Please design the bottom plate of a disc spreader's case, 150 a year.

Datum is the disc's axis, y aft, x to port; the case leans so that aft is its lowest side. The plate rests on four 9 mm spacer heads, clamped by M4 bolts at (±110.4, 10.4) and (±92.0, 84.1). A half-round guard stands on it over the aft half, 236 mm outside diameter with a 2 mm wall, centred at (0, 22). Two 2.9 mm screws come up through the plate into the guard at (±47.8, 124.4).

The disc is 180 mm across and turns at 1,800 rpm, its underside 5 mm above the spacer heads. A screw head hangs 2.2 mm below its centre. Fertiliser dust must not pack under the disc, and hose water must run out. Hands reach round the rim for cleaning.

There are only 5 mm between spacers and disc, so the plate has to be thin and stay flat. I take 1.5 mm 5052 sheet, laser-cut, which leaves 3.5 mm under the disc.

The outline is the guard's own 236 mm circle, centred 22 mm aft of the disc. It reaches 6 mm past the disc in front.

A 172 mm hole under the disc lets dust fall straight out and clears the screw head. The disc overlaps its edge by 4 mm all round, so granules on top can't drop through. At the lowest point a 6 mm slot, from y = 97 to 133, drains wash water just inside the guard's wall.

Bolt holes are 4.5 mm and the guard's screw holes 3.4 mm. The outer rim has both edges broken by 0.3 mm on the router, because hands meet it.

CAD program (CadQuery, mm):

```python
"""Spreader floor."""

from math import cos, radians, sin
import cadquery as cq

CLEAR = {3: 3.4, 4: 4.5, 5: 5.5, 6: 6.6}  # clearance holes
THIN = 1.5
EDGE_BREAK = 0.3  # on cut edges that a hand meets
CASE_R = 118
CASE_OFFSET = 22
CASE_BOLT_R = 111
CASE_BOLT_ANGLES = (-6, 34, 146, 186)
FLOOR_HOLE = 172
DRAIN_W = 6
FLOOR_DRAIN = (97, 133)
SKIRT_RIB_R = 113
SKIRT_RIB_ANGLES = (65, 115)


def polar(radius, angle, centre=(0, 0)):
    return centre[0] + radius * cos(radians(angle)), centre[1] + radius * sin(radians(angle))


CASE_BOLTS = [polar(CASE_BOLT_R, angle, (0, CASE_OFFSET)) for angle in CASE_BOLT_ANGLES]
CASE_CENTRE = [(0, CASE_OFFSET)]
SKIRT_RIBS = [polar(SKIRT_RIB_R, angle, *CASE_CENTRE) for angle in SKIRT_RIB_ANGLES]


def drain(plate, start, end):
    """A slot through a plate of the case at its lowest side, for wash water."""
    return (
        plate.pushPoints([(0, (start + end) / 2)])
        .slot2D(end - start, DRAIN_W, 90)
        .cutBlind(-THIN)
    )


plate = (
    cq.Workplane("XY")
    .pushPoints(CASE_CENTRE)
    .circle(CASE_R)
    .extrude(THIN)
    .edges("%CIRCLE")
    .chamfer(EDGE_BREAK)
    .faces(">Z")
    .workplane(origin=(0, 0, 0))
    .pushPoints(CASE_BOLTS)
    .hole(CLEAR[4])
    .pushPoints(SKIRT_RIBS)
    .hole(CLEAR[3])
    .pushPoints([(0, 0)])
    .hole(FLOOR_HOLE)  # dust falls out under the disc
)

result = drain(plate, *FLOOR_DRAIN)
```
